The main body of a 70 mm square, IP65 servo drive carries the stator, rear bearing shield and electronics tray, takes 3.5 Nm and 150 N from the rear bearing, and sheds about 55 W; 4,000 are needed a year. Measured from the mounting face along the shaft axis, it spans 20 to 181 mm, with 62.96 mm pilots of flange (to 29) and rear cover (from 175.5), a 62.08 mm stator at 70 to 103 and a 60.03 mm shield stopping at 143, the last two clocked by 2.5 mm dowels from above at 73 and 136.8. Four M3 flange screws lie at 36 mm radius (57, 147, 237, 327 degrees), M5 mounting bolts on a 75 mm circle need access from behind, and the tray sits 39.5 mm above the axis on M4 screws at 63 and 148, 15 mm either side, with leads passing at 49, 124 and 170. More 2.5 mm dowels locate the flange (35 mm radius, 66 degrees), the tray (at 57, 8 mm right of the axis, and at 160, 13 mm left) and the rear cover (26 mm right of the axis, 30 mm above it). Left and right are as seen from behind, and angles run anticlockwise from the right.

The section hardly changes along 161 mm, so I extrude it in 6063-T6, which also conducts heat well, and machine the seats, the deck and the upper flutes. The raw bore is 58 mm, smaller than every seat, so each one cleans up.

From the front the bores step down: 63, 62 and 60 mm. Flange, stator and shield seats are therefore cut in one setting, and the parts load from that end. The 62 mm seat grips the stator by 0.08 mm. At 85 °C the aluminium gives back about 0.045 mm, so it stays tight.

Flutes scalloped to 4.5 mm radius clear the M5 heads and leave 1.5 mm of wall beside the 63 mm bore. The lower pair runs the full length in the profile. The upper pair is milled and ends at 55 mm, far enough to bring the bolts in. The deck for the tray is 47 mm wide, with an O-ring groove round the lead openings.

CAD program (CadQuery, mm):

```python
"""Housing.

The origin is on the shaft's axis, in the plane of the mounting face. z runs to the rear, y up to the tray, and x to the right as seen from behind.
Names ending in _S are distances along z. Names ending in _Z are heights above the motor's underside, 35 mm below the axis.
"""

import math
import cadquery as cq

SIZE = 70
HALF = SIZE / 2
AXIS_Z = HALF
PITCH = {3: 0.5, 4: 0.7}
MOUNT_PCD_IN = 75
NECK_S = 20
FLANGE_SCREW_R, FLANGE_SCREW_ANGLES = 36, (57, 147, 237, 327)
DOWEL_D, DOWEL_L, DOWEL_R, DOWEL_ANGLE = 2.5, 8, 35, 66  # clocks the flange
PILOT_D = 63
HOUSING_END_S = 181
BARREL_AT, BARREL_SAG, BARREL_R = 11.7, 2.5, 100
FLUTE, FLUTE_END_S = 23.5, 55
SCALLOP_D, SCALLOP_LIP, SCALLOP_END_S = 9, 30, 50  # room for the head of an ISO 4762 M5 on the 75 mm bolt circle, and the angle at which it runs out
FLUTE_FLOOR_R, FLUTE_END_R = 2.286, 5  # the floor has the cutter's corner
SHOULDER_Z, DECK_Z = 71, 74.5
EXTRUDED_BORE_D = 58
STATOR_D, STACK_S, STACK_L = 62, 70, 33
STACK_END_S = STACK_S + STACK_L
SHIELD_D, SHIELD_S, SHIELD_STOP_S = 60, 135, 143
WAYS = [(49, 8, 8), (124, 9, 24), (170, 8, 16)]  # station, length, width in the tray: brake, motor and encoder leads
WAY_ROOM = 1  # the housing's ways are wider all round, for the grommets' lips
REAR_BORE_S = WAYS[2][0]  # ends in the middle of the encoder's cable way, so that the two meet square
TRAY_SCREWS = [(x, y) for x in (63, 148) for y in (-15, 15)]
TRAY_DOWELS = [(57, 8), (160, -13)]
CLOCK_PINS = [(STACK_S + 3, 30.2), (SHIELD_S + 1.8, 28)]  # station and radius of the tip: dowels from the deck that clock the stator and the rear shield
DECK_SEAL = [(41, 7, 8), (58, 20.4, 8), (177.8, 20.4, 8)]  # middle of the groove
DECK_GROOVE = (3.2, 1.95)
COVER_DOWEL, COVER_DOWEL_H = (26, 30), 2


def polar(r, angle):
    return r * math.cos(math.radians(angle)), r * math.sin(math.radians(angle))


def turn(point, angle):
    x, y, *rest = point
    c, s = polar(1, angle)
    return (x * c - y * s, x * s + y * c, *rest)


def both_sides(points):
    """A closed outline from its half on +y, listed from front to rear."""
    return [(x, -y, *r) for x, y, *r in points] + points[::-1]


def corners(points):
    """For each corner (x, y[, radius]) of a closed outline: the start, middle and end of its arc."""
    out = []
    for before, corner, after in zip(points[-1:] + points, points, points[1:] + points[:1]):
        p, radius = complex(*corner[:2]), corner[2] if len(corner) > 2 else 0
        a, b = p - complex(*before[:2]), complex(*after[:2]) - p
        a, b = a / abs(a), b / abs(b)
        bend = math.atan2((b / a).imag, (b / a).real)
        reach = radius * math.tan(abs(bend) / 2)
        centre = p - a * reach + a * 1j * math.copysign(radius, bend)
        middle = centre + (p - centre) * math.cos(bend / 2)
        out.append([(q.real, q.imag) for q in (p - a * reach, middle, p + b * reach)])
    return out


def outline(points, plane="XY"):
    """A closed wire from corners (x, y[, radius])."""
    path = corners(list(points))
    wire = cq.Workplane(plane).moveTo(*path[0][0])
    for (start, middle, end), following in zip(path, path[1:] + path[:1]):
        if start != end:
            wire = wire.threePointArc(middle, end)
        if math.dist(end, following[0]) > 1e-6:
            wire = wire.lineTo(*following[0])
    return wire.close()


def oblong(x0, x1, half, r=0):
    return both_sides([(x0, half, r), (x1, half, r)])


def revolved(profile):
    """A solid of revolution about z from corners (radius, z)."""
    return cq.Workplane("XZ").polyline(profile).close().revolve(360, (0, 0, 0), (0, 1, 0))


def drilled(d, depth):
    """A drilled hole from z = 0 down, with the drill's point below its depth."""
    return revolved([(0, 0), (0, -depth - 0.3 * d), (d / 2, -depth), (d / 2, 0)])


def tapped(m, depth):
    """A blind tapped hole from z = 0 down, drilled two pitches deeper."""
    core, drill = m - PITCH[m], depth + 2 * PITCH[m]
    return revolved([(0, 0), (0, -drill - 0.3 * core), (core / 2, -drill), (core / 2, -depth), (m / 2, -depth), (m / 2, 0)])


def over(tool):
    """The tool turned over, to cut from z = 0 up."""
    return tool.rotate((0, 0, 0), (1, 0, 0), 180)


def placed(tool, plane, points):
    """Copies of a tool at points of a plane."""
    return cq.Workplane(plane).pushPoints(points).eachpoint(lambda loc: tool.val().moved(loc), True)


def groove(path, plane, width, depth):
    """A groove from the plane down, with its middle on a closed outline."""
    outer = outline(path, plane).offset2D(width / 2).extrude(-depth)
    inner = outline(path, plane).offset2D(-width / 2).extrude(-depth)
    return outer.cut(inner)


def bolt_circle(r, angles):
    return [polar(r, a) for a in angles]


THREAD_DEPTH = {"flange": 9.5, "tray": 7.6}
BOLT_IN = polar(MOUNT_PCD_IN / 2, 45)
WAIST = HALF - BARREL_SAG


def flute():
    """The upper right flute of the motor's section, anticlockwise, scalloped round the mounting bolt."""
    r, half = SCALLOP_D / 2, (45 + SCALLOP_LIP) / 2
    x, y = (a + b for a, b in zip(BOLT_IN, polar(r / math.cos(math.radians(half)), 225 + half)))
    lip = x + (FLUTE - y) / math.tan(math.radians(SCALLOP_LIP))
    return [(lip, FLUTE, 2), (x, y, r), (y, x, r), (FLUTE, lip, 2)]


def lower_section():
    """The barrelled lower half of the motor's section, anticlockwise from the left."""
    quarter = [(HALF, BARREL_AT, BARREL_R), (WAIST, FLUTE, 1), *flute(), (FLUTE, WAIST, 1), (BARREL_AT, HALF, BARREL_R)]
    return [turn(p, angle) for angle in (180, 270) for p in quarter]


def motor_section(right, crease=3):
    """The whole section: barrelled up to a crease at the height of the flutes, then through these corners of its upper right."""
    right = [(HALF, BARREL_AT, BARREL_R), (WAIST, FLUTE, crease), *right]
    return right + [(-x, y, r) for x, y, r in right[::-1]] + lower_section()


def housing_section():
    """The extruded profile, with deck and shoulders milled."""
    shoulder, deck = SHOULDER_Z - AXIS_Z, DECK_Z - AXIS_Z
    return motor_section([(WAIST, shoulder, 0), (FLUTE, shoulder, 0), (FLUTE, deck, 0)])


def way_outline(x, length, width, grow=0.0):
    return oblong(x - length / 2 - grow, x + length / 2 + grow, width / 2 + grow, 4 + grow)


FRONT_BORE = [(PILOT_D / 2 + 0.4, NECK_S), (PILOT_D / 2, NECK_S + 1), (PILOT_D / 2, STACK_S - 2), (STATOR_D / 2, STACK_S - 1), (STATOR_D / 2, STACK_END_S), (SHIELD_D / 2 + 0.2, STACK_END_S),
              (SHIELD_D / 2 + 0.2, SHIELD_S - 1), (SHIELD_D / 2, SHIELD_S), (SHIELD_D / 2, SHIELD_STOP_S), (EXTRUDED_BORE_D / 2, SHIELD_STOP_S)]
REAR_BORE = [(PILOT_D / 2 + 0.4, HOUSING_END_S), (PILOT_D / 2, HOUSING_END_S - 1), (PILOT_D / 2, REAR_BORE_S), (EXTRUDED_BORE_D / 2, REAR_BORE_S)]

deck = DECK_Z - AXIS_Z
top = cq.Plane(origin=(0, deck, 0), xDir=(0, 0, 1), normal=(0, 1, 0))  # x along the motor, y across it
front = cq.Plane(origin=(0, 0, NECK_S), xDir=(1, 0, 0), normal=(0, 0, 1))
rear = cq.Plane(origin=(0, 0, HOUSING_END_S), xDir=(1, 0, 0), normal=(0, 0, 1))

part = outline(housing_section(), front).extrude(HOUSING_END_S - NECK_S)
part = part.cut(revolved([(0, NECK_S), *FRONT_BORE, *REAR_BORE[::-1], (0, HOUSING_END_S)]))

# room for the upper mounting bolts
for side in (-1, 1):
    room = (
        outline([(0, side * FLUTE), (FLUTE_END_S, side * FLUTE, FLUTE_END_R), (FLUTE_END_S, side * SIZE), (0, side * SIZE)], top)
        .extrude(FLUTE - deck)
        .edges("<Y")
        .filter(lambda e: e.Center().z > 1 and abs(e.Center().x) < SIZE - 1)
        .fillet(FLUTE_FLOOR_R)
    )
    part = part.cut(room)
part = part.cut(placed(over(drilled(SCALLOP_D, SCALLOP_END_S - NECK_S)), front, [(side * BOLT_IN[0], BOLT_IN[1]) for side in (-1, 1)]))

# ramp from the flange's neck up to the deck
ramp = cq.Workplane("YZ").polyline([(HALF, NECK_S), (deck, NECK_S + deck - HALF), (deck, NECK_S)]).close().extrude(HALF, both=True)
part = part.cut(ramp)

for way in WAYS:
    part = part.cut(outline(way_outline(*way, WAY_ROOM), top).extrude(-20))
part = part.cut(groove(both_sides(DECK_SEAL), top, *DECK_GROOVE))
part = part.cut(placed(drilled(DOWEL_D, DOWEL_L / 2 + 2), top, TRAY_DOWELS))
part = part.cut(cq.Workplane(top).pushPoints([(x, 0) for x, _ in CLOCK_PINS]).circle(DOWEL_D / 2).extrude(-HALF / 2))
part = part.cut(placed(tapped(4, THREAD_DEPTH["tray"]), top, TRAY_SCREWS))
part = part.cut(placed(over(tapped(3, THREAD_DEPTH["flange"])), front, bolt_circle(FLANGE_SCREW_R, FLANGE_SCREW_ANGLES)))
part = part.cut(placed(over(drilled(DOWEL_D, DOWEL_L / 2 + 1)), front, [polar(DOWEL_R, DOWEL_ANGLE)]))
part = part.cut(placed(drilled(DOWEL_D, DOWEL_L - COVER_DOWEL_H + 1), rear, [COVER_DOWEL]))

result = part
```
